Every pressure tank must carry its rating data for life, and this plate gives the inspector a field of at least 90 × 60 mm for it. It sits on the front of a vertical steel cylinder of 300 mm outside radius, centred 1,363 mm above the floor; the nearest neighbour is a 26 mm port sleeve centred 147 mm higher. The tank's wall must not be pierced, and the plate goes on before the tank is shot blasted and powder coated at 190 °C. Quantity: 3,000 a year.

Adhesive would have to survive blasting and the oven, and screws would pierce the wall, so the plate is welded on. That calls for a steel that fuses with the tank: S235 sheet, 2 mm thick.

The field is 106 × 68 mm with 12 mm corner radii. Left flat, a plate this wide would stand 53² / 600 = 4.7 mm off the cylinder at its ends, so after laser cutting it is rolled to an inside radius of 300 mm and lies close.

A tab 6 mm long and 10 mm wide sticks out at the middle of each end. The welder melts it down onto the tank, and it becomes the tack's bead without filler. The heat stays small and outside the data field.

The model, in CadQuery:

```python
"""Data plate. The origin is the middle of its back, on the tank's surface 1,363 mm above the floor; Z points up and -Y away from the tank."""

import cadquery as cq

TANK_R = 300
PLATE_W, PLATE_H, PLATE_T, PLATE_CORNER_R = 106, 68, 2, 12
EAR_L, EAR_W = 6, 10  # a tab at each end, which is fused to the shell without filler and becomes the tack's bead


def plate_outline(width, over_ears):
    ears = cq.Workplane("XZ").slot2D(over_ears, EAR_W).extrude(PLATE_W, both=True)
    return (
        cq.Workplane("XY")
        .box(width, 2 * PLATE_W, PLATE_H)
        .edges("|Y")
        .fillet(PLATE_CORNER_R)
        .union(ears)
    )


plate = (
    cq.Workplane("XY", origin=(0, TANK_R, 0))
    .circle(TANK_R + PLATE_T)
    .circle(TANK_R)
    .extrude(PLATE_H, both=True)
    .intersect(plate_outline(PLATE_W, PLATE_W + 2 * EAR_L))
)

result = plate
```
